A fuse 10.3 mm in diameter is pressed down into a plastic bay, and its front tip must enter a slot before the fuse clips grip. It may arrive up to 0.8 mm too far back; this part steers it forward. Datum: the seated fuse's rear end face, on its axis. Behind it is an insulating socket, 5.4 mm wide between two plastic ribs. The socket's floor is 11.9 mm below the axis, its front wall has its rear face 2.0 mm back and ends 3 mm below the axis, and the bay's rear wall is 4.6 mm back. The housing's top is 12.5 mm above the axis. The part may touch no conductor except the fuse, must not push a seated fuse out of its clips, and is pressed in from above without fasteners. Two per transformer make 40,000 a year.

Only a light push is wanted, over a short travel and in little room. A leaf of 301 stainless spring steel, 0.3 mm thick and 5 mm wide, gives that and needs no plating, since it carries no current. It is blanked and formed on a multi-slide.

The leaf braces itself in the socket. Its toe bears on the front wall, then it leans back 25° to a knee against the bay's rear wall. From there the free leaf leans forward 36° to a rounded crown, which meets the seated fuse's end face about 4 mm above the axis. Above the crown a 4 mm lip leans back, so a descending fuse slides down it and is moved forward.

The model shows the leaf free, with its knee bent 61°. At 57° the crown would just meet a seated fuse, without preload: its push would fade to nothing as the fuse nears its seat, and friction could leave the fuse short. With the 4° more, the free crown stands about 0.7 mm further forward and presses a seated fuse with some 2.5 N. The lip's end is still 1.4 mm behind the datum, so it catches a fuse that arrives 0.8 mm too far back. The clips' four leaves grip with at least 12 N each, which at a friction of 0.2 holds the fuse against 9.6 N.

Two tangs near the toe make the strip 5.9 mm wide. They bite 0.25 mm into each rib and point so that they resist being pulled out. The socket's front wall stands between the toe and the live clip.

The model, in build123d:

```python
"""End spring. It steers a Class CC fuse forward, tip between the shoulders, before the clips grip. It touches no conductor but that fuse.

Drawn free, as it is formed, with the toe lying flat. The origin is the middle of the toe's lower rear edge,
2.3 behind the brief's datum and 11.9 below it. X runs up the toe, which leans back 25 degrees in place; Z is the side toward the fuse.
"""

from math import cos, radians, sin
from build123d import *

PLAY = 0.2
BAY_Y = (-17.4, 26)
SHOULDER_Y = -14.5
BACKSTOP_Y = 22
THIN_WALL = 1.2
FUSE_L = 38.1
TIP_L = 2.6
PRIMARY_FUSE_Y = SHOULDER_Y + PLAY - TIP_L + FUSE_L / 2
LEAF_T = 0.3
LEAF_W = 5
LEAF_LEAN = 32
LEAF_R = 10
LEAF_TURN = 57
LEAF_LIP = 4
LEAF_PRELOAD = 4  # degrees that the knee is bent further than it sits against a seated fuse
TOE_LEAN, KNEE_R, TANG_W, TANG_AT = 25, 2, 5.9, (0.5, 2.5)  # two tangs bite into the ribs


def sind(angle):
    return sin(radians(angle))


def cosd(angle):
    return cos(radians(angle))


TOE_Y, KNEE_Y, CROWN_Y = BACKSTOP_Y + THIN_WALL, BAY_Y[1] - PLAY - LEAF_T, PRIMARY_FUSE_Y + FUSE_L / 2
TOE_L = (KNEE_Y - TOE_Y - KNEE_R * (1 - cosd(TOE_LEAN))) / sind(TOE_LEAN)
LEAF_LEG = (KNEE_Y - CROWN_Y - (KNEE_R + LEAF_R + LEAF_T) * (1 - cosd(LEAF_LEAN))) / sind(LEAF_LEAN)
LEAF_PATH = [(TOE_L, TOE_LEAN + LEAF_LEAN + LEAF_PRELOAD, KNEE_R), (LEAF_LEG, -LEAF_TURN, LEAF_R), (LEAF_LIP, 0, 0)]


def bent(path, thickness, width, plane):
    """A strip that lies on the plane's x axis and follows a path of flats and bends."""
    with BuildPart() as strip:
        with BuildSketch(plane):
            with BuildLine():
                at, way = Vector(0, thickness), Vector(1, 0)
                for flat, turn, radius in path:
                    edge = Line(at, at + way * flat)
                    if turn:
                        edge = JernArc(edge @ 1, way, radius + thickness * (turn < 0), turn)
                    at, way = edge @ 1, edge % 1
                offset(amount=thickness, side=Side.RIGHT)
            make_face()
        extrude(amount=width / 2, both=True)
    return strip.part


TANGS = [(TANG_AT[0], -LEAF_W / 2), (TANG_AT[1], -TANG_W / 2), (TANG_AT[1], TANG_W / 2), (TANG_AT[0], LEAF_W / 2)]

with BuildPart() as leaf:
    with BuildSketch():
        Polygon(*TANGS, align=None)
    extrude(amount=LEAF_T)
    add(bent(LEAF_PATH, LEAF_T, LEAF_W, Plane.XZ))

result = leaf.part
```
